- Closes most of a robot's cast outer arm and stiffens it in twist. 500 a year.
- Datum: tool shaft's axis at the lid's underside; the column, Ø75, is at x = −275.
- Arm: recess 8 deep and 111 wide, ending at x = 41 with R7 corners. Another plate closes it beyond x = −275.
- Arm's threads: M5 at x = −135, −205, −240, y = ±47. M3 screws enter through its sides at x = −265, −10, 10, at half the recess's depth.
- It drops over fitted drives: motor plates over x = −122 to −33, y = ±44; a Ø66 bearing plate on the datum axis, with ears of radius 6 at (−20, ±39) and 5 at (23, ±35).
- A screw head at x = −174, y = 0 stands 1.3 above the underside.
- A hood needs M4 threads at (0, ±44) and (−135, ±16). It stands on x = −129 to 42, y = ±49, with corners of R14.5 at the rear and R36 in front, and must cover the opening for the drives.
- Load: 32 N m of twist. Top flush.

The lid turns an open trough into a box, so it must carry shear along both sides. With 32 N m on a section of about 111 x 52 mm, that is 32,000/(2 x 111 x 52) = 2.8 N/mm, or some 270 N for the M5 at x = −135, whose next screws are 70 and 125 mm away. Clamped screws hold that by friction.

I cut it from 8 mm 6061 plate by laser, with 0.2 mm of play in the recess. That thickness fills the recess, sinks the M5 heads and gives the side screws metal to bite in.

The window follows the drives with 1 to 2 mm to spare at their sides. It is 92 mm wide, so only 9.3 mm of rail remains on each side. That is the softest stretch.

Between column and window the underside is pocketed 5 mm deep. The pocket clears the screw head and saves about 95 g. A 17 mm bridge beyond it takes the hood's rear screws.

CAD program (CadQuery, mm):

```python
"""Outer lid."""

import math
import cadquery as cq

ARM = 275  # axis to axis, both arms
ARM_W = 117
OUTER_FRONT = 44
LID_T, LID_SKIN, LID_RIM, LID_EDGE, LID_R, LID_GAP = 8, 3, 15, 3, 7, 0.2
LID_SCREW_Y = 47  # flush M5 screws in both walls close each arm to a box, which bears the twist of the hanging tool
OUTER_LID_X = (-135, -205, -240)
OUTER_EDGE_SCREWS = (-ARM + 10, -10, 10)
COLUMN_D = 75
HOOD_WALL = 2.5
TALL_BOTTOM = (-129, 42, 49, 14.5, 36)
TALL_GROOVES = [(0, 44, 90), (0, -44, -90)]  # x, y, the way it opens
TALL_LUG = (-135, 16)  # two screws in a lug at the rear
NUT_PLATE_R = 33
NUT_EAR_R = 5
NUT_EARS = [(23, -35), (23, 35)]
PITCH = {3: 0.5, 4: 0.7, 5: 0.8, 6: 1}
CLEAR = {3: 3.4, 4: 4.5, 5: 5.5, 6: 6.6, 8: 9}
SINK_M5 = 11.3
POINT = math.tan(math.radians(20))  # height of a 140 degree drill point, for each mm of radius

LID_HALF = ARM_W / 2 - LID_EDGE - LID_GAP
OUTER_LID_BORE = (-ARM, COLUMN_D + 4 * LID_GAP)  # x and diameter, round the column
TALL_SCREWS = [(x, y) for x, y, _ in TALL_GROOVES] + [(TALL_LUG[0], side * TALL_LUG[1]) for side in (-1, 1)]


def block(x_range, width, height):
    """A block from one x to another, standing on z = 0."""
    return (
        cq.Workplane("XY")
        .center(sum(x_range) / 2, 0)
        .rect(x_range[1] - x_range[0], width)
        .extrude(height)
    )


def outer_lid_window():
    """The opening under the tall hood."""
    rim = HOOD_WALL + 0.5
    nut_r = NUT_PLATE_R + 2
    window = (
        block((TALL_BOTTOM[0] + rim, -11.5), 2 * (TALL_BOTTOM[2] - rim), LID_T)
        .edges("|Z and <X").fillet(TALL_BOTTOM[3] - rim)
        .edges("|Z and >X").fillet(5)
        .union(cq.Workplane("XY").circle(nut_r).extrude(LID_T))
    )
    ear_w = 2 * NUT_EAR_R + 2
    for x, y in NUT_EARS:
        ear = (
            cq.Workplane("XY")
            .center(x / 2, y / 2)
            .slot2D(math.hypot(x, y) + ear_w, ear_w, math.degrees(math.atan2(y, x)))
            .extrude(LID_T)
        )
        window = window.union(ear)

    def sharp(edge):
        """The sharp corners all lie on the circle round the nut."""
        c = edge.Center()
        return abs(math.hypot(c.x, c.y) - nut_r) < 0.01 and abs(c.y) > 1

    return window.edges("|Z").filter(sharp).fillet(4)


# z = 0 is the underside
plate = (
    block((-ARM + LID_GAP, OUTER_FRONT - LID_EDGE - LID_GAP), 2 * LID_HALF, LID_T)
    .edges("|Z and >X").fillet(LID_R)
)

# from below, over the idler
pocket = (
    block((-ARM + COLUMN_D / 2 + 8, TALL_LUG[0] - 8), 2 * (LID_HALF - LID_RIM), LID_T - LID_SKIN)
    .edges("|Z").fillet(8)
)
bore = cq.Workplane("XY").center(OUTER_LID_BORE[0], 0).circle(OUTER_LID_BORE[1] / 2).extrude(LID_T)
plate = plate.cut(pocket).cut(outer_lid_window()).cut(bore)

plate = (
    plate.faces(">Z").workplane(origin=(0, 0, LID_T))
    .pushPoints(TALL_SCREWS)
    .hole(4)
)
plate = (
    plate.faces(">Z").workplane(origin=(0, 0, LID_T))
    .pushPoints([(x, side * LID_SCREW_Y) for x in OUTER_LID_X for side in (-1, 1)])
    .cskHole(CLEAR[5], SINK_M5, 90)
)

# blind M3 threads in both long edges
d, depth = 3, 5.5
core = (d - PITCH[d]) / 2
drilled = depth + 2.2 * PITCH[d]
thread = (
    cq.Workplane("XY")
    .polyline([
        (0, 0.2),
        (d / 2, 0.2),
        (d / 2, -depth),
        (core, -depth),
        (core, -drilled),
        (0, -drilled - core * POINT),
    ])
    .close()
    .revolve(360, (0, 0, 0), (0, 1, 0))
)
for x in OUTER_EDGE_SCREWS:
    tool = thread.translate((x, LID_HALF, LID_T / 2))
    plate = plate.cut(tool).cut(tool.mirror("XZ"))

result = plate
```
